- Job: connect the outer aluminium foil of a wound lithium-ion roll to a tester clip, at up to 1 A and 4.2 V.
- All distances run outwards from the roll's end face.
- The foil's edge lies 2.5 mm inside that face. The weld is ultrasonic.
- The foil lies level with the pouch's top seal, which spans 8.25 to 11.75 mm.
- A fused sealant collar ends at 12.25 mm. It must bond to the tab.
- Past the collar, the clip needs at least 12 mm of bare metal, 8 to 10 mm wide and no thicker than 0.2 mm.
- A soft, close-fitting guard sleeve is pushed on over the outer end by hand.
- 50,000 are needed each year.

Foil and seal are level, so this can be a plain flat strip with no bend. Soft aluminium suits the 4.2 V side and welds to aluminium foil. It is blanked from strip and passivated so that the sealant holds.

The section is 9 x 0.1 mm: in the middle of the clip's width range, and thin enough for the seal to close over. It carries 1 / 0.9 = 1.1 A/mm².

Of its 63.75 mm length, 36 mm lies in the roll, with 33.5 mm of that over the foil for the weld. The other 27.75 mm crosses the seal and leaves 15.5 mm bare.

Corners of 2 mm radius lead the outer end into the tight sleeve; a square corner would catch its mouth. The inner end has the same corners.

The part in CadQuery (millimetres):

```python
"""Positive tab. y = 0 is the roll's end."""

import cadquery as cq

HEIGHT = 68
CUP_Y = 29.75
TAB_W = 9
TAB_OUT = 16
TAB_T, TAB_IN, TAB_R = 0.1, 36, 2  # thickness, length inside the roll, and the positive tab's corners, which lead into the sleeve
SEPARATOR_W = 53
ROLL_END = CUP_Y + SEPARATOR_W / 2
TAB_END = HEIGHT + TAB_OUT - ROLL_END

result = (
    cq.Workplane("XY", origin=(0, -TAB_IN, 0))
    .box(TAB_W, TAB_IN + TAB_END, TAB_T, centered=(True, False, False))
    .edges("|Z")
    .fillet(TAB_R)
)
```
